Design the case of a worm gearbox, 30,000 a year. Datum: wheel centre; x output, y worm, z up; worm axis z=30.
- Wheel: teeth 52.6 across, 8 wide; hub 40 across, 16 wide; enters from −x.
- Cover: 56 spigot to x=−10, joint x=−20; four M4 on 65, 24° either side of y, 8 deep. Over-long M6 may reach 2 past the joint.
- Output bearing 42x9, outer face x=19.5, 0.3 shim; seal 40x7 to x=27.
- Machine: 50 h8 ring to x=32; four M6 on 65, along y and z, face x=30, 9 deep.
- Worm bearings, 32 outside: y=−40 to −33, floating; y=23 to 33, fixed both ways, 0.2 shim. 5 mm rear cap.
- Motor flange: face y=−45 under a 0.5 gasket, 41 square, 32 spigot 5 long, so to y=−40.5, four M5 on 31 square, 8 deep.
- Worm, 22 across at y=−33 to −30, 16 from y=−23 on, enters from −y, 4 high.
- 600 N worm thrust, 1,000 N across the output at x=27.5, 33 W heat, oil inside.

The case must hold two crossed axes, keep oil in and shed 33 W. At 30,000 a year I die-cast it in A380 aluminium, with ribs round the underside.

The −x side is open to 56 mm, so the wheel has at least 0.7 mm to spare all round, draft included. The other side is closed and carries the bearing seat, seal seat and machine face. Slides core the worm tunnel from both ends, wide enough for the worm to enter 4 mm high.

The front seat runs to y=−32.5, leaving the floating bearing 0.5 mm. The rear seat has a shoulder at y=23 and a 33.7 mm groove for a retaining ring, so thrust is held both ways.

Draft is 1 to 2 degrees, with stock on machined faces. Blind slots thin the metal round the output seat but leave the seat whole. The worm tunnel does clip the seat's inner edge at the top, to x=11.5, so the bearing has 8 of its 9 mm there. Shallow reliefs take the tips of over-long M6 screws; the wall to the opening is only 1.3 mm, 0.7 mm at the chamfer.

The part in build123d (millimetres):

```python
"""Housing."""

from functools import cache
from math import cos, hypot, radians, sin, tan
from build123d import *

DRAFT, DEEP_DRAFT, CORE_DRAFT = 1, 1.5, 2
STOCK, END_STOCK, BORE_STOCK = 0.5, 0.75, 0.3
BLEND, SMALL_BLEND, FINE_BLEND = 1, 0.8, 0.6
CENTRES = 30
OUTPUT_BEARING, FRONT_BEARING, REAR_BEARING = (25, 42, 9), (20, 32, 7), (12, 32, 10)  # 6905, 6804-2Z, 6201-2Z
OUTPUT_SEAL = (25, 40, 7)
OUTPUT_SEAT_R = OUTPUT_BEARING[1] / 2
FRONT_SEAT_R = FRONT_BEARING[1] / 2
REAR_SEAT_R = REAR_BEARING[1] / 2
OUTPUT_SEAL_R = OUTPUT_SEAL[1] / 2
BORE_RING_T, BORE_GROOVE_R, BORE_GROOVE_W = 1.2, 16.85, 1.3  # DIN 472, 32 x 1.2
RING_PLAY = 0.02  # between a ring and the flank that it bears on
SHIM = (35, 42, 0.3)
BORE_SHIM = (22, 32, 0.2)
END_PLAY = 0.02
PLAY = 0.015
EDGE, COUNTERSINK = 0.5, 0.3
AXIS_HEIGHT, CHAMBER_HALF = 39, 14.5
RIB_PITCH, RIB_GAP, SOLE = 9, 7.3, 2
RIB_ROOT_R, RIB_END, RIB_TOP = 30.3, 3, 11
TUNNEL_R, SPINE_W = 17.5, 3
FRONT_HALF, FRONT_CREST, FRONT_CORNER = 20.5, 23.5, 3
FRONT_FACE = -45
REAR_HALF, REAR_CREST, REAR_CORNER, REAR_FACE = 19.2, 21, 2, 40
SLOPE = 42
PANEL_H, PANEL_DEPTH, PANEL_MARGIN = 13, 0.7, 2.5
CHEEK_R, DISH_RIM_X, DISH_X, BOSS_R = 38.6, 15, 16.5, 28.5
CHEEK_X = 22
JOINT_X, JOINT_R, SPOTFACE_R, OPENING_R, OPENING_X, FLOOR_X = 20, 37, 39, 28, 8, 10
TUNNEL_CORE_R, REAR_SHOULDER, FRONT_SEAT_Y = 14, 23, -32.5
REAR_POCKET_X, REAR_POCKET_Z, REAR_POCKET_D, REAR_POCKET_DEPTH = 14.8, 14.8, 4.6, 15
LUG_PIN_D, FLANGE_PIN_D, COVER_PIN_D, LONG_PIN, SHORT_PIN = 4.6, 3.9, 3, 19.5, 6.5
CHEEK_SLOTS = 45, 135
DIMPLE, DIMPLE_DEPTH, DIMPLE_ANGLES = 4, 2.5, (45, 135)
BOLT_ROOM_D, BOLT_ROOM = 6.4, 2.5  # for the tips of bolts that pass through the cover's lugs
DRAIN_R, DRAIN_ANGLE, DRAIN_D, DRAIN_L = 13, -32, 8, 27
NOTCH_X, NOTCH_Z, NOTCH_W, NOTCH_H = 12.5, 6, 7, 8
LUG_X, LUG_CIRCLE, LUG_TIP, LUG_TAPER, HUB_R = 30, 65, 13, 10, 25.6
RING_R = 25
RING_X = 32
MOUTH_R = 21
MOUTH_X = 28
BEARING_X = 19.5
SLOT_R, SLOT_W, SLOT_T, SLOT_SPREAD, SLOT_X = 24, 5, 3, 9, 22
SHOULDER_X = BEARING_X + SHIM[2] + END_PLAY / 2  # one shim centres the wheel under the worm, the other sets the end play
LUG_TAP, FLANGE_TAP, COVER_TAP = (6, 1, 10, 12.5), (5, 0.8, 9.5, 11.5), (4, 0.7, 9.2, 10.5)
COVER_SCREW_ANGLE = 24
SCREW_SQUARE = 31
RING_Y = REAR_SHOULDER + REAR_BEARING[2]
BORE_GROOVE_Y = RING_Y + BORE_SHIM[2] + BORE_RING_T + RING_PLAY - BORE_GROOVE_W
SIDE = Plane.YZ
FAR_SIDE = Plane((0, 0, 0), x_dir=(0, -1, 0), z_dir=(-1, 0, 0))
TUNNEL = Plane((0, 0, CENTRES), x_dir=(1, 0, 0), z_dir=(0, 1, 0))


def polar(r, angle):
    return r * cos(radians(angle)), r * sin(radians(angle))


def lean(length, angle=CORE_DRAFT):
    return length * tan(radians(angle))


def drill_point(d):
    return lean(d / 2, 20)


CORNERS = (1, -1), (1, 1), (-1, 1), (-1, -1)
LUG_HOLES = [polar(LUG_CIRCLE / 2, a) for a in range(0, 360, 90)]
FLANGE_SCREWS = [(u * SCREW_SQUARE / 2, v * SCREW_SQUARE / 2) for u, v in CORNERS]
COVER_SCREWS = [polar(LUG_CIRCLE / 2, a + way * COVER_SCREW_ANGLE) for a in (0, 180) for way in (-1, 1)]


def turned(profile, plane=Plane.XY):
    """A profile of (radius, height) revolved about the plane's normal; a third number rounds that corner."""
    with BuildPart() as body:
        with BuildSketch(Plane.XZ) as section:
            Polygon(*[point[:2] for point in profile], align=None)
            for r, z, *corner in profile:
                if corner:
                    fillet(section.vertices().sort_by_distance((r, z, 0))[0], *corner)
        revolve(axis=Axis.Z)
    return plane * body.part


def inside_corners(part):
    """The sharp edges at which a die's steel would stand out."""
    sides = {}
    for face in part.faces():
        for edge in face.edges():
            sides.setdefault(edge, []).append(face.normal_at(edge @ 0.5))
    return [edge for edge, (a, *b) in sides.items() if b and a.dot(b[0]) < 0.9 and part.is_inside(edge @ 0.5 + (a - b[0]) * 0.02)]


def tapped_hole(d, pitch, thread, drilled):
    """A countersunk blind thread, down from z = 0."""
    core = d - pitch
    return turned([(0, 0), (d / 2 + COUNTERSINK, 0), (d / 2, -COUNTERSINK), (d / 2, -thread), (core / 2, -thread),
                   (core / 2, -drilled), (0, -drilled - drill_point(core))])


def core_pins(plane, places, d, depth):
    """Tapered pins that reach from the plane into the casting, against its normal."""
    pin = turned([(0, 1), (d / 2 + lean(1), 1), (d / 2 - lean(depth), -depth, SMALL_BLEND), (0, -depth)])
    return [plane * Pos(*place) * pin for place in places]


def hub_and_lugs(foot):
    """The hub with four tapered lugs, as cast; the cheek's rim trims their tips."""
    reach = CHEEK_R + 3
    root, tip = LUG_TIP / 2 + lean(CHEEK_R, LUG_TAPER), LUG_TIP / 2 - lean(reach - CHEEK_R, LUG_TAPER)
    with BuildPart() as star:
        with BuildSketch(Plane.XY.offset(foot)):
            with PolarLocations(0, 4):
                Polygon((0, -root), (reach, -tip), (reach, tip), (0, root), align=None)
        extrude(amount=LUG_X + STOCK - foot, taper=DRAFT)
        top = RING_X + STOCK
        add(turned([(0, foot), (HUB_R + lean(top - foot, DRAFT), foot), (HUB_R, top), (0, top)]))
    return star.part


def cheek_rim():
    top = RING_X + 1
    return turned([(0, 0), (CHEEK_R + lean(CHAMBER_HALF, DRAFT), 0), (CHEEK_R - lean(top - CHAMBER_HALF, DRAFT), top), (0, top)])


def cheek():
    """The housing's closed side: raised above the axis, dished round the bearing boss below it."""
    foot, reach = CHAMBER_HALF - 1, CHEEK_R + 8
    with BuildPart() as side:
        add(turned([(0, foot), (reach, foot), (reach, DISH_RIM_X), (BOSS_R + lean(CHEEK_X - DISH_X), DISH_X),
                    (BOSS_R, CHEEK_X), (0, CHEEK_X)]))
        with BuildSketch(Plane.XY.offset(foot)):
            Rectangle(2 * reach + 2, reach + 1, align=(Align.CENTER, Align.MIN))
        extrude(amount=CHEEK_X - foot)
        add(hub_and_lugs(foot))
        add(cheek_rim(), mode=Mode.INTERSECT)
        fillet(inside_corners(side.part), BLEND)
        rim = side.edges().filter_by(lambda edge: hypot((edge @ 0.5).X, (edge @ 0.5).Y) > CHEEK_R - 0.4)
        fillet([edge for edge in rim if DISH_RIM_X < (edge @ 0.5).Z < LUG_X and abs((edge @ 0.5).Y) > 0.01], SMALL_BLEND)
    return SIDE * side.part


def block(end, half, crest, corner, edge):
    """A squared end of the worm tunnel, with its sloping back and a sunk panel in each flank."""
    toe, face = crest - lean(half, SLOPE), end + END_STOCK
    with BuildPart() as body:
        with BuildSketch(SIDE):
            Polygon((toe, CENTRES - half - lean(face - toe)), (face, CENTRES - half), (face, CENTRES + half),
                    (crest, CENTRES + half), (toe, CENTRES), align=None)
        extrude(amount=half, taper=DRAFT)
        fillet(body.faces().sort_by(Axis.X)[-1].edges().sort_by(Axis.Z)[::4], corner)
        fillet(body.faces().sort_by(Axis.X)[-1].edges().sort_by(Axis.Z)[-2], edge)
        with BuildSketch(SIDE.offset(half)):
            with Locations((0, CENTRES)):
                RectangleRounded(end - PANEL_MARGIN, PANEL_H, BLEND, align=(Align.MIN, Align.CENTER))
        extrude(amount=-PANEL_DEPTH, taper=10, mode=Mode.SUBTRACT)
        mirror(about=SIDE)
    return body.part


def worm_tunnel():
    with BuildPart() as tunnel:
        add(block(-FRONT_FACE, FRONT_HALF, FRONT_CREST, FRONT_CORNER, BLEND / 2), rotation=(0, 0, 180))
        add(block(REAR_FACE, REAR_HALF, REAR_CREST, REAR_CORNER, 1.5 * BLEND))
        with BuildSketch(TUNNEL.rotated((0, 90, 0))):
            Circle(TUNNEL_R)
        extrude(amount=FRONT_CREST, both=True)
        fillet([edge for edge in inside_corners(tunnel.part) if abs((edge @ 0.5).X) < TUNNEL_R], BLEND)
        with BuildSketch(Plane.XZ):  # spine
            with Locations((0, CENTRES + REAR_HALF - 0.1)):
                Trapezoid(SPINE_W + 1, 3, 80, align=(Align.CENTER, Align.MAX))
        extrude(amount=FRONT_CREST, both=True)
    return tunnel.part


@cache
def housing_outside():
    with BuildPart() as body:
        with BuildSketch(SIDE):  # wheel chamber
            RegularPolygon(AXIS_HEIGHT, 8, major_radius=False, rotation=22.5)
            split(bisect_by=Plane.XZ.offset(-CENTRES + 3))
        extrude(amount=CHAMBER_HALF, both=True, taper=DRAFT)
        add(worm_tunnel())
        add(cheek())
        top = JOINT_X + END_STOCK  # the cover's seat
        add(turned([(0, 0), (JOINT_R + lean(top, DRAFT), 0), (JOINT_R, top), (0, top)], FAR_SIDE))
        corners = ShapeList(edge for edge in inside_corners(body.part) if edge.length > 22 and (edge @ 0.5).Z > CENTRES)
        spine, rims = corners.sort_by(Axis.Z)[-2:], corners.filter_by(GeomType.LINE, reverse=True)
        fillet(spine + rims, FINE_BLEND)
    return body.part


@cache
def rib_gaps():
    """The three gaps between the cooling ribs at the rear; those at the front are their mirror image."""
    sole, mouth = SOLE - AXIS_HEIGHT, 1 - FRONT_FACE
    with BuildPart() as gaps:
        with BuildSketch(Plane.XZ.offset(-mouth)):
            with Locations((0, (RIB_TOP + sole) / 2)), GridLocations(RIB_PITCH, 0, 3, 1):
                RectangleRounded(RIB_GAP, RIB_TOP - sole, 2)
        extrude(amount=mouth - RIB_END, taper=DEEP_DRAFT)
        Cylinder(RIB_ROOT_R, 2 * CHAMBER_HALF, rotation=(0, -90, 0), mode=Mode.SUBTRACT)
        fillet(gaps.edges().filter_by(lambda edge: abs(hypot((edge @ 0.5).Y, (edge @ 0.5).Z) - RIB_ROOT_R) < 0.01), BLEND)
        with BuildSketch(Plane.XZ.offset(-mouth)):  # notch that thins the root of the side lug
            with Locations((NOTCH_X, NOTCH_Z)):
                RectangleRounded(NOTCH_W, NOTCH_H, 2)
        extrude(amount=mouth - RIB_ROOT_R + 1, taper=DEEP_DRAFT)
    return gaps.part


def slot_cores(start, end, angles):
    """Pairs of blades that thin the casting round a bearing seat; the seat stays whole, with a web behind it."""
    with BuildPart() as blade:
        with BuildSketch(Plane.XY.offset(start)):
            with Locations((SLOT_R, 0)):
                SlotOverall(SLOT_W, SLOT_T, rotation=90)
        extrude(amount=end - start, taper=CORE_DRAFT)
        fillet(blade.edges().group_by(Axis.Z)[-1], SMALL_BLEND)
    return [Rot(0, 0, angle + way * SLOT_SPREAD) * blade.part for angle in angles for way in (-1, 1)]


def seat_core(start):
    # the bearing seat from z = start, and blind slots under each lug
    seat, shoulder = OUTPUT_SEAT_R - BORE_STOCK, BEARING_X - STOCK
    with BuildPart() as core:
        add(turned([(0, start), (seat, start), (seat - lean(shoulder - start), shoulder, SMALL_BLEND), (0, shoulder)]))
        add(slot_cores(start, SLOT_X, range(0, 360, 90)))
    return core.part


def mouth_core():
    """Cores the seal seat from outside."""
    seal, mouth, shoulder, top = OUTPUT_SEAL_R - BORE_STOCK, MOUTH_R - STOCK, BEARING_X - STOCK, RING_X + STOCK
    return turned([(0, shoulder), (seal - lean(MOUTH_X - shoulder), shoulder), (seal, MOUTH_X),
                   (mouth - lean(top - MOUTH_X), MOUTH_X + 1), (mouth, top), (0, top)])


def chamber_core():
    # the wheel chamber and the bearing seat, with more slots that thin the cheek
    r, mouth = OPENING_R - BORE_STOCK, -JOINT_X - 1
    floor = r - lean(FLOOR_X - mouth, DEEP_DRAFT)
    with BuildPart() as core:
        add(turned([(0, mouth), (r, mouth), (floor, FLOOR_X, BLEND / 2), (0, FLOOR_X)]))
        add(seat_core(FLOOR_X))
        add(slot_cores(FLOOR_X, BEARING_X, CHEEK_SLOTS))
    return core.part


def tunnel_core():
    # the worm tunnel, with a channel that drains oil back past the front bearing
    front, rear, shoulder, r = FRONT_FACE - 1, REAR_FACE + 1, REAR_SHOULDER + STOCK, REAR_SEAT_R - 0.25
    with BuildPart() as core:
        add(turned([(0, front), (FRONT_SEAT_R - 0.25, front), (TUNNEL_CORE_R, shoulder),
                    (r - lean(rear - shoulder, 1.2), shoulder), (r, rear), (0, rear)], TUNNEL))
        add(core_pins(-TUNNEL.offset(FRONT_FACE), [polar(DRAIN_R, DRAIN_ANGLE)], DRAIN_D, DRAIN_L))
    return core.part


def housing_pins():
    # cored leads for the threads, and pockets that lighten heavy corners; those beside a cover screw are short
    front, rear, joint = -TUNNEL.offset(FRONT_FACE), TUNNEL.offset(REAR_FACE), FAR_SIDE.offset(JOINT_X)
    *pockets, short_pocket = [(u * REAR_POCKET_X, -v * REAR_POCKET_Z) for u, v in CORNERS]
    *leads, short_lead = FLANGE_SCREWS
    dimples = [polar(LUG_CIRCLE / 2, a) for a in DIMPLE_ANGLES]
    return (core_pins(SIDE.offset(LUG_X), LUG_HOLES, LUG_PIN_D, LUG_TAP[3]),
            core_pins(joint, COVER_SCREWS, COVER_PIN_D, SHORT_PIN) + core_pins(joint, dimples, DIMPLE, DIMPLE_DEPTH)
            + core_pins(joint, LUG_HOLES, BOLT_ROOM_D, BOLT_ROOM),
            core_pins(front, leads, FLANGE_PIN_D, LONG_PIN) + core_pins(front, [short_lead], FLANGE_PIN_D, FLANGE_TAP[3]),
            core_pins(rear, pockets, REAR_POCKET_D, REAR_POCKET_DEPTH) + core_pins(rear, [short_pocket], REAR_POCKET_D, SHORT_PIN))


@cache
def housing_casting():
    with BuildPart() as casting:
        add(housing_outside())
        add([rib_gaps(), rib_gaps().mirror(Plane.XZ)], mode=Mode.SUBTRACT)
        add([SIDE * chamber_core(), SIDE * mouth_core()], mode=Mode.SUBTRACT)
        add(tunnel_core(), mode=Mode.SUBTRACT)
        for pins in housing_pins():
            add(pins, mode=Mode.SUBTRACT)
    return casting.part


def mounting_cuts(start, plane=Plane.XY):
    """What is machined off the closed side: bearing seat from x = start to its shoulder, seal seat, mouth, centring ring and lug faces."""
    ring = RING_R - PLAY
    return turned([(0, start), (OUTPUT_SEAT_R + EDGE, start), (OUTPUT_SEAT_R, start + EDGE), (OUTPUT_SEAT_R, SHOULDER_X),
                   (OUTPUT_SEAL_R, SHOULDER_X), (OUTPUT_SEAL_R, MOUTH_X - EDGE), (OUTPUT_SEAL_R + EDGE, MOUTH_X), (MOUTH_R, MOUTH_X),
                   (MOUTH_R, RING_X - EDGE), (MOUTH_R + EDGE, RING_X), (ring - EDGE, RING_X), (ring, RING_X - EDGE),
                   (ring, LUG_X), (SPOTFACE_R, LUG_X), (SPOTFACE_R, RING_X + 1), (0, RING_X + 1)], plane)


with BuildPart() as housing:
    add(housing_casting())
    add(mounting_cuts(FLOOR_X, SIDE), mode=Mode.SUBTRACT)
    # seat and opening for the cover
    add(turned([(0, OPENING_X), (OPENING_R, OPENING_X), (OPENING_R, JOINT_X - 1), (OPENING_R + lean(1, 30), JOINT_X),
                (SPOTFACE_R, JOINT_X), (SPOTFACE_R, LUG_X), (0, LUG_X)], FAR_SIDE), mode=Mode.SUBTRACT)
    # both ends of the tunnel are faced and bored
    for face, r, floor, way in (FRONT_FACE, FRONT_SEAT_R, FRONT_SEAT_Y, -1), (REAR_FACE, REAR_SEAT_R, REAR_SHOULDER, 1):
        add(turned([(0, floor), (r, floor), (r, face - way * EDGE), (r + EDGE, face), (2 * FRONT_HALF, face),
                    (2 * FRONT_HALF, face + way), (0, face + way)], TUNNEL), mode=Mode.SUBTRACT)
    with BuildSketch(TUNNEL.offset(BORE_GROOVE_Y)):
        Circle(BORE_GROOVE_R)
    extrude(amount=BORE_GROOVE_W, mode=Mode.SUBTRACT)
    for face, places, tap in ((SIDE.offset(LUG_X), LUG_HOLES, LUG_TAP), (FAR_SIDE.offset(JOINT_X), COVER_SCREWS, COVER_TAP),
                              (-TUNNEL.offset(FRONT_FACE), FLANGE_SCREWS, FLANGE_TAP)):
        hole = tapped_hole(*tap)
        with Locations(face), Locations(*places):
            add(hole, mode=Mode.SUBTRACT)

result = housing.part
```
